Frame of a plug-in copper network port, held in a switch's cage. Datum: x back from the jack's face, y from the middle, z up; latch side at z 11.5 (mm).
- Cage: body 13.55x8.55, stop x 17, rear x 64.5. Triangular post 2.65x2.6x0.65, face x 19.5, holds 90 N. Latch side open 11.9 wide behind x 54.1.
- Plug: opening 11.9x6.8, floor z 2.45, depth 8.6; catches 4.06 apart, 2.4 long, 1.5 under the floor.
- Contact insert: 11.5 wide to z 10.05, 8.8 wide to z 11.8.
- Board: 11.4 wide, top z 9.25, hole 3.4 at x 51.2; M1.6 screw.
- Slider: 5.3 wide, underside z 12.95 to x 12.4, then sloping to z 10.85 at x 14.5 and level to its tip at x 17.85, forked round the post by a slot 2.8 wide from x 15.65, stroke 3.05; T keel x 7.2–8.7, 3.4 wide.
- Handle: 1.2 axle at x -1.8, z 12.1; knuckles y -5.35 to -3.95, -0.45 to 3.45, 5.3 to 6.78; opens 100°.
- Lid: 1 thick, tabbed into the walls.
- Side springs: x 25.4, z 7.15, 2.1 wide.
- 200,000 yearly.

So many interfaces on one frame call for a casting. Zinc fills side walls of 0.7 to 0.8 mm and is nickel plated. The jack is drawn forwards by a slide, so it widens by 0.6° a side towards its mouth.

The post carries 90 N on a root of 3.4 mm², 26 MPa in shear. The block under it runs into the latch-side wall, which backs it.

One ear stands outside the handle's first knuckle and one between the other two, with 0.1 mm of play. Their 1.3 mm bores clear the axle, and their front ends slope by 10° so that the open handle lies flat on them.

The slider's channel is 5.5 mm wide. The keel enters through a keyhole 3.8 mm behind its shut place, beyond the stroke, so it can't lift out in use.

The board rests on two long ledges and on the shoulder of a boss. That boss holds the only tapped hole, 3.8 mm deep.

CAD program (CadQuery, mm):

```python
"""Base."""

from math import cos, radians, sin, tan
import cadquery as cq

SIDES = (-1, 1)
DRAFT = 0.6
LEAN = tan(radians(DRAFT))
GAP, PLAY = 0.05, 0.1
HALF = 13.55 / 2
BELLY = 11.5
LABEL = BELLY - 8.55
STOP_X, STOP_HALF = 17, 3.4
REAR = STOP_X + 47.5
BAY_X, BAY_HALF = REAR - 10.4, 11.9 / 2
POST_X, POST_L, POST_HALF, POST_H, POST_FLAT = STOP_X + 2.5, 2.65, 2.6 / 2, 0.65, 1.5
NOSE_L, NOSE_Z, NOSE_H = 15, 1, 14
GUARD_X, GUARD_Z, GUARD_FOOT = 60, 9.5, REAR - 0.1
KNEE_X, KNEE_SLOPE = 61, 0.4
NICK_X, NICK_Y, NICK_DEEP = BAY_X - 1.1, 5.2, 0.4
INNER = BAY_HALF + (BELLY - LABEL) * LEAN
WALL, FILLET = 0.7, 0.3
CEILING, THROAT_Z = BELLY - WALL, LABEL + WALL
BULKHEAD_X = BAY_X - 0.9
LEDGE_X, LEDGE_Y = (21, 44.5), 5.2
JACK_HALF, JACK_H, JACK_Z, JACK_L = 11.9 / 2, 6.8, 2.45, 8.6
JACK_ROOF = JACK_Z + JACK_H
SILL = JACK_Z - JACK_L * LEAN
LATCH_HALF, CATCH_HALF, CATCH_L, CATCH_TOP = 6.3 / 2, 4.06 / 2, 2.4, JACK_Z - 1.5
CATCH_SIDE, CATCH_LEAD = 4.1, 0.45
LATCH_L = 10.9
SLOT_HALF = LATCH_HALF + LATCH_L * LEAN
LIP_L, LIP_T, LIP_Y = 1.75, 0.65, JACK_HALF - PLAY
COVER_X, COVER_END, COVER_T = 18, 63.3, 1
SEAM = LABEL + COVER_T
WINDOW_X, WINDOW_L, WINDOW_Z, WINDOW_TOP, TAB_FLARE = 25.4, 6.2, 6, 8.3, 1.05
SCREW_X = BULKHEAD_X - 2
SCREW_D = 1.6
THREAD_L = 3.8
BOSS_D, BOSS_Z, BOSS_LEAD, SHOULDER_D = 3.3, 6.2, 0.25, 4.6
PIVOT_X, PIVOT_Z, SWING = -1.8, 12.1, 100
EAR_Z, EARS = 11.9, ((-HALF, -5.45), (3.55, 5.2))
EYE_R, EYES = 1.3, ((-6.25, EARS[0][1]), (4.55, EARS[1][1]))
EYE_BORE = 1.3
THROW, DRIVE_D, DRIVE_END, DRIVE_ANGLE = 2, 1, -1.3, 135
DRIVE_X = PIVOT_X + THROW * cos(radians(DRIVE_ANGLE))
STROKE = PIVOT_X + THROW * cos(radians(DRIVE_ANGLE - SWING)) - DRIVE_X
BAR_TOP = 10.8
LEG_Y = JACK_HALF
BUMP_X, BUMP_R, BUMP_H = -0.8, 0.7, 0.18
BUMP_Y = LEG_Y - BUMP_H + BUMP_R
CHANNEL_HALF = 2.75
RECESS_Z, RECESS_END = 10.85, 21.8
CHANNEL_Z, STEP_X = 12.95, 12.4
STEP_FOOT = STEP_X + CHANNEL_Z - RECESS_Z
HOOD_Y = 1
KEEL_X = (7.2, 8.7)
KEEL_HALF = 1
WING_HALF = 1.7
ENTRY = 3.8
WING_Z = CHANNEL_Z - WALL - 2 * PLAY
KEYHOLE_X = KEEL_X[0] + ENTRY - GAP, KEEL_X[1] + ENTRY + GAP
BOARD_Z = BELLY - 2.25
CONTACT_T = 0.35
CONTACT_R = 0.7
HAIRPIN_Z = 10.25
KNEE_ANGLE = 26
LEG_L = 4.4
INSERT_X = (0.3, 10.5, 12.95)
INSERT_HALF = 4.4
INSERT_TOP = (11.8, 11.15)
SEAT_LOW = 10.1
REST_Z = HAIRPIN_Z - 2 * CONTACT_R - CONTACT_T + CONTACT_R * cos(radians(KNEE_ANGLE)) - LEG_L * sin(radians(KNEE_ANGLE))
COMB_Z = REST_Z - WALL


def both(half):
    return -half, half


def block(x, y, z):
    """A box between two x, two y and two z."""
    size = [abs(b - a) for a, b in (x, y, z)]
    return cq.Workplane("XY", origin=(min(x), min(y), min(z))).box(*size, centered=False)


def upward(x, y, z):
    """A box that narrows by the draft as it rises."""
    return (
        cq.Workplane("XY", origin=(min(x), min(y), z[0]))
        .rect(abs(x[1] - x[0]), abs(y[1] - y[0]), centered=False)
        .extrude(z[1] - z[0], taper=DRAFT)
    )


def across(points, y):
    """An outline in x and z, from one y to the other."""
    return cq.Workplane("XZ", origin=(0, max(y), 0)).polyline(points).close().extrude(abs(y[1] - y[0]))


def rod(x, z, d, y):
    """A cylinder along y."""
    return cq.Workplane("XZ", origin=(x, max(y), z)).circle(d / 2).extrude(abs(y[1] - y[0]))


def stud(x, y, d, z, draft=0):
    """A cylinder from one z to the other, d across at the first."""
    tip = d / 2 - abs(z[1] - z[0]) * tan(radians(draft))
    return (
        cq.Workplane("XZ", origin=(x, y, 0))
        .polyline([(0, z[0]), (d / 2, z[0]), (tip, z[1]), (0, z[1])])
        .close()
        .revolve(360, (0, 0, 0), (0, 1, 0))
    )


def knee(x):
    """Height of the label face where it slopes toward the rear."""
    return LABEL + (x - KNEE_X) * KNEE_SLOPE


def tab_outline(gap):
    half = WINDOW_L / 2 - gap
    return [(WINDOW_X - half - TAB_FLARE, SEAM), (WINDOW_X + half + TAB_FLARE, SEAM), (WINDOW_X + half, WINDOW_Z), (WINDOW_X - half, WINDOW_Z)]


def nose_room():
    """The hollow of the nose, which widens toward the jack's mouth."""
    rooms = [  # half width, floor and roof; the x at which these hold; depth
        (JACK_HALF, JACK_Z, JACK_ROOF, JACK_L, JACK_L),  # the plug
        (LATCH_HALF, CATCH_TOP, COMB_Z, LATCH_L, LATCH_L),  # its latch
        (JACK_HALF - (COVER_X - JACK_L) * LEAN, THROAT_Z, SEAT_LOW, COVER_X, COVER_X + 0.2),  # way in for the insert
        (INSERT_HALF + GAP - (INSERT_X[1] - JACK_L) * LEAN, COMB_Z, INSERT_TOP[0], INSERT_X[1], INSERT_X[1]),  # the insert
        (INSERT_HALF + GAP, COMB_Z, INSERT_TOP[1] + PLAY, JACK_L, INSERT_X[2] + GAP),
        (WING_HALF + PLAY, COMB_Z, WING_Z + PLAY + GAP, KEYHOLE_X[1], KEYHOLE_X[1]),  # the slider's wings
    ]
    room = cq.Workplane("YZ")
    for half, floor, roof, at, depth in rooms:
        room = (
            room.moveTo(0, (floor + roof) / 2)
            .rect(2 * (half + at * LEAN), roof - floor + 2 * at * LEAN)
            .extrude(depth, taper=DRAFT)
        )
    return room


def bay_room():
    """The open end of the belly, where the host's connector enters."""
    return upward((BAY_X - (CEILING - LABEL) * LEAN, REAR + 1), both(INNER), (LABEL, BELLY))


hollow, bay = nose_room(), bay_room()
base = across([(0, NOSE_Z), (NOSE_L, NOSE_Z), (NOSE_L, LABEL), (COVER_X, LABEL), (COVER_X, SEAM), (KNEE_X, SEAM),
               (COVER_END, knee(COVER_END) + COVER_T), (COVER_END, knee(COVER_END)), (GUARD_FOOT, knee(GUARD_FOOT)),
               (REAR, GUARD_Z), (GUARD_X, BELLY), (0, BELLY)], both(HALF))
# The nose's cheeks end in the two points that stop on the cage
cheeks = (
    cq.Workplane("XY", origin=(0, 0, BELLY))
    .polyline([(0, -HALF), (NOSE_L, -HALF), (STOP_X, -STOP_HALF), (STOP_X, STOP_HALF), (NOSE_L, HALF), (0, HALF)])
    .close()
    .extrude(NOSE_H - BELLY)
)
base = base.union(cheeks)

# Board room with its screw boss, whose shoulder the board is clamped on; bulkhead and ledges
base = base.cut(upward((COVER_X, REAR + 1), both(INNER), (LABEL, CEILING)))
base = base.union(stud(SCREW_X, 0, SHOULDER_D, (CEILING, BOARD_Z), draft=DRAFT))
base = (
    base.edges()
    .filter(lambda e: abs(e.Center().z - CEILING) < GAP and COVER_X + 1 < e.Center().x < BAY_X)
    .fillet(FILLET)
)
base = base.union(stud(SCREW_X, 0, BOSS_D, (BOARD_Z, BOSS_Z), draft=DRAFT).edges("<Z").chamfer(BOSS_LEAD))
base = base.cut(stud(SCREW_X, 0, SCREW_D, (BOSS_Z, BOSS_Z + THREAD_L)))
base = base.union(block((BULKHEAD_X, BAY_X), both(INNER), (BOARD_Z + PLAY, CEILING)))
base = base.union(block((COVER_X, RECESS_END + WALL), both(CHANNEL_HALF + WALL), (SEAT_LOW, CEILING)))
for s in SIDES:
    base = base.union(block(LEDGE_X, (s * LEDGE_Y, s * INNER), (BOARD_Z, CEILING)))

# Connector bay with a nick in each corner; notches for the cover's tabs, and the springs' windows
base = base.cut(bay)
for s in SIDES:
    base = (
        base.cut(block((NICK_X, BAY_X + 0.1), (s * NICK_Y, s * BAY_HALF), (BELLY - NICK_DEEP, BELLY)))
        .cut(across(tab_outline(0), (s * BAY_HALF, s * HALF)))
        .cut(block((WINDOW_X - WINDOW_L / 2, WINDOW_X + WINDOW_L / 2), (s * BAY_HALF, s * HALF), (WINDOW_Z, WINDOW_TOP)))
    )

# Jack with its two catches, and two lips with the dimples that hold the bail shut
for s in SIDES:
    base = (
        base.union(block((0, CATCH_L), (s * CATCH_HALF, s * CATCH_SIDE), (0, NOSE_Z)))
        .union(block((-LIP_L, 0), (s * SLOT_HALF, s * LIP_Y), (SILL - LIP_T, SILL)))
        .cut(stud(BUMP_X, s * BUMP_Y, 2 * BUMP_R + PLAY, (SILL - LIP_T, SILL)))
    )
base = base.cut(hollow)
base = base.cut(across([(0, CATCH_TOP), (0, CATCH_TOP - CATCH_LEAD), (CATCH_LEAD, CATCH_TOP)], both(LATCH_HALF)))

# Slider channel, forked round the latch post, whose point is a lead-in for the cage's tongue
base = base.cut(across([(0, CHANNEL_Z), (STEP_X - PLAY, CHANNEL_Z), (STEP_FOOT - PLAY, RECESS_Z), (STOP_X, RECESS_Z),
                        (STOP_X, NOSE_H), (0, NOSE_H)], both(CHANNEL_HALF)))
recess = (
    cq.Workplane("XY", origin=(0, 0, RECESS_Z))
    .polyline([(STOP_X, -CHANNEL_HALF), (RECESS_END, -CHANNEL_HALF), (RECESS_END, -POST_HALF), (POST_X, -POST_HALF),
               (POST_X, POST_HALF), (RECESS_END, POST_HALF), (RECESS_END, CHANNEL_HALF), (STOP_X, CHANNEL_HALF)])
    .close()
    .extrude(NOSE_H - RECESS_Z)
    .edges("|Z")
    .edges(">X")
    .fillet(FILLET)
)
base = base.cut(recess)
post = (
    cq.Workplane("XY", origin=(0, 0, BELLY))
    .polyline([(POST_X, POST_HALF), (POST_X, -POST_HALF), (POST_X + POST_L, 0)])
    .close()
    .extrude(POST_H)
)
base = base.union(post)
base = base.cut(across([(POST_X + POST_FLAT, BELLY + POST_H), (POST_X + POST_L, BELLY), (POST_X + POST_L, BELLY + POST_H)], both(POST_HALF)))
# Keyhole for the slider's keel, and a notch for the crank
base = (
    base.cut(block((KEEL_X[0] - GAP, KEYHOLE_X[0]), both(KEEL_HALF + PLAY), (WING_Z, CHANNEL_Z)))
    .cut(block(KEYHOLE_X, both(WING_HALF + PLAY), (WING_Z, CHANNEL_Z)))
    .cut(block((0, DRIVE_X + STROKE + DRIVE_D / 2 + 2 * PLAY), (DRIVE_END - 2 * PLAY, HOOD_Y), (INSERT_TOP[0], CHANNEL_Z)))
)

# The ears: the open bail's cross bar lies flat on their sloping ends. Under each an eye closes the axle's bore
end, slope = PIVOT_X - EYE_R, tan(radians(SWING - 90))
stop_z = PIVOT_Z + ((PIVOT_Z - BAR_TOP) / sin(radians(SWING)) - EYE_R) / slope
for ear, eye in zip(EARS, EYES):
    base = (
        base.union(rod(PIVOT_X, PIVOT_Z, 2 * EYE_R, eye))
        .union(block((PIVOT_X, 0), eye, (PIVOT_Z - EYE_R, PIVOT_Z)))
        .union(across([(0, EAR_Z), (0, NOSE_H), (end + (NOSE_H - stop_z) * slope, NOSE_H), (end, stop_z), (end, EAR_Z)], ear))
    )
base = base.cut(rod(PIVOT_X, PIVOT_Z, EYE_BORE, (EYES[0][0], HALF)))

result = base
```
